The turning ring of a reducer's output bearing carries 200 N between a load with a 40 mm register and 62 crossed rollers, 1.5 mm thick, on a 30.3 mm circle 3 mm in front of its rear face, the datum. On that face lies a flexible gear's flange, with a 32 x 0.6 mm O-ring and a 32.4 mm diaphragm that must move freely; a 36.2 mm circle holds four M2 screws from 22.5 degrees, 2.5 mm deep, two 2 mm dowels at -11.25 and 168.75 degrees, 4.9 mm deep, and the load's eight M2 bolts, put in from the front from 0 degrees, with 3.8 mm heads. A 31.28 mm seal sits at 4.7 to 6.9 mm, round a fixed 29.4 mm neck; the neck's 30 mm flange runs from 7 to 10 mm and must stand at least 1.5 mm out of the ring; the yearly need is 3,000.

Track, seal seat and register all belong on one axis, so they share one ring of 100Cr6, turned from tube. Its track is hardened and ground after drilling, and the ring is blackened.

The right-angled groove reaches 32.4 mm across, which leaves 0.8 mm of wall to the bolt holes. A relief 0.5 mm wide at its root lets the grinding wheel run out and holds grease.

The ring is 7.8 mm wide, so the fixed flange stands 2.2 mm out. U-shaped pockets, 3.9 mm wide and open to the rim, take the bolt heads; the front face has eight M2 threads between them.

At the rear, a groove 1 mm wide and 0.45 mm deep squeezes the O-ring by a quarter. The face inside it is set back by 0.15 mm, so the diaphragm can swing without touching. The dowels stand in blind reamed holes. The seal's seat is 31.2 mm, a press fit, with a step at 4.7 mm as its stop.

The model, in CadQuery:

```python
"""Outer ring, built about z with its front on top; its rear face, the datum, lies at z = 1.5."""

from math import radians, sqrt, tan
import cadquery as cq

BODY_D = 40  # h7 pilot for the load
FLANGE_T = 1.5
RING_W = 7.8
RING_Z = FLANGE_T + RING_W
EDGE = 0.15
M2 = 2
M2_CORE = 1.6
M2_CLEAR = 2.2
M2_SINK = 2.2
DRILL_POINT = 118
DOWELS, DOWEL_ANGLE = 2, -11.25
DOWEL_L = 6
DOWEL_Z = 0.4
DOWEL_TIGHT = 2
DOWEL_CORE = 1.85
DOWEL_SINK = 2.3
DOWEL_DEPTH = DOWEL_Z + DOWEL_L - FLANGE_T
DOWEL_DRILL = DOWEL_DEPTH + 0.6
BOLTS = 8
SCREWS = 4
HALF_STEP = 180 / BOLTS
RING_PCD = 36.2
RING_POCKET_W, RING_POCKET_DEPTH = 3.9, 1.8
RING_SINK = 2.6
RING_THREAD, RING_DRILL = 3.4, 4.6
SEAL_SEAT_D = 31.2  # H8
LARGE_CORD = 0.6
LARGE_RING_D = 32
FACE_GROOVE_D = LARGE_RING_D + 2 * LARGE_CORD
FACE_GROOVE_W, FACE_GROOVE_DEPTH = 1, 0.45  # in the outer ring's rear face, filled to 63 %
FACE_RELIEF = 0.15  # the groove's inner wall stands clear of the diaphragm
SEAL_Z = 6.2
ROLLER_D = 1.5
TRACK_D, TRACK_Z = 30.3, 4.5
TRACK_GAP = 0.3  # between the rings' lands
TRACK_DEPTH = ROLLER_D / sqrt(2)
FLANK = TRACK_DEPTH - TRACK_GAP / 2  # a right-angled raceway's flank, along the axis and across it
RELIEF_W = 0.5  # grease groove and wheel run-out at the outer raceway's root
OUTER_LAND_D = TRACK_D + TRACK_GAP
OUTER_ROOT_D = TRACK_D + 2 * TRACK_DEPTH


def turned(*corners):
    """A turned piece, from the corners (diameter, z) of half its section."""
    section = cq.Workplane("XZ").polyline([(d / 2, z) for d, z in corners]).close()
    return section.revolve(360, (0, 0), (0, 1))


def outer_track():
    """Corners (diameter, z) of the outer ring's raceway, rear to front."""
    flank = [(OUTER_LAND_D, FLANK), (OUTER_ROOT_D - RELIEF_W, RELIEF_W / 2), (OUTER_ROOT_D, RELIEF_W / 2)]
    return [(d, TRACK_Z - h) for d, h in flank] + [(d, TRACK_Z + h) for d, h in reversed(flank)]


def drill_point(d):
    return d / 2 / tan(radians(DRILL_POINT / 2))


def drilled(d, depth):
    """The room that a twist drill leaves under z = 0."""
    return turned((0, 0), (0, -depth - drill_point(d)), (d, -depth), (d, 0)).val()


core_hole = drilled(M2_CORE, RING_DRILL)
dowel_core = drilled(DOWEL_CORE, DOWEL_DRILL)
groove_bore, groove_z = FACE_GROOVE_D - 2 * FACE_GROOVE_W, FLANGE_T + FACE_GROOVE_DEPTH

front = cq.Workplane("XY", origin=(0, 0, RING_Z))
pocket_floor = cq.Workplane("XY", origin=(0, 0, RING_Z - RING_POCKET_DEPTH))
rear = cq.Workplane(cq.Plane(origin=(0, 0, FLANGE_T), xDir=(1, 0, 0), normal=(0, 0, -1)))

ring = turned(
    (SEAL_SEAT_D, RING_Z - EDGE), (SEAL_SEAT_D + 2 * EDGE, RING_Z), (BODY_D, RING_Z),
    (BODY_D, FLANGE_T + EDGE), (BODY_D - 2 * EDGE, FLANGE_T),
    (FACE_GROOVE_D, FLANGE_T), (FACE_GROOVE_D, groove_z), (groove_bore, groove_z),
    (groove_bore, FLANGE_T + FACE_RELIEF), (OUTER_LAND_D, FLANGE_T + FACE_RELIEF),
    *outer_track(), (OUTER_LAND_D, SEAL_Z), (SEAL_SEAT_D, SEAL_Z))

# U-shaped pockets round the holes of the bolt circle, open to the rim
ring = (
    ring.copyWorkplane(front)
    .polarArray((RING_PCD + RING_POCKET_W) / 2, 0, 360, BOLTS)
    .slot2D(2 * RING_POCKET_W, RING_POCKET_W)
    .cutBlind(-RING_POCKET_DEPTH)
)
ring = ring.faces(">Z").wires(cq.selectors.LengthNthSelector(-1)).edges().chamfer(EDGE)
ring = (
    ring.copyWorkplane(pocket_floor)
    .polarArray(RING_PCD / 2, 0, 360, BOLTS)
    .cskHole(M2_CLEAR, RING_SINK, 90, RING_W)
)
ring = (
    ring.copyWorkplane(front)
    .polarArray(RING_PCD / 2, HALF_STEP, 360, BOLTS)
    .cutEach(lambda loc: core_hole.moved(loc), True)
    .polarArray(RING_PCD / 2, HALF_STEP, 360, BOLTS)
    .cskHole(M2, M2_SINK, 90, RING_THREAD)
)
# Every second one is also tapped from the rear, for the flexspline's screws
ring = (
    ring.copyWorkplane(rear)
    .polarArray(RING_PCD / 2, -HALF_STEP, 360, SCREWS)
    .cskHole(M2, M2_SINK, 90, RING_THREAD)
)
ring = (
    ring.copyWorkplane(rear)
    .polarArray(RING_PCD / 2, -DOWEL_ANGLE, 360, DOWELS)
    .cutEach(lambda loc: dowel_core.moved(loc), True)
    .polarArray(RING_PCD / 2, -DOWEL_ANGLE, 360, DOWELS)
    .cskHole(DOWEL_TIGHT, DOWEL_SINK, 90, DOWEL_DEPTH)
)

result = ring
```
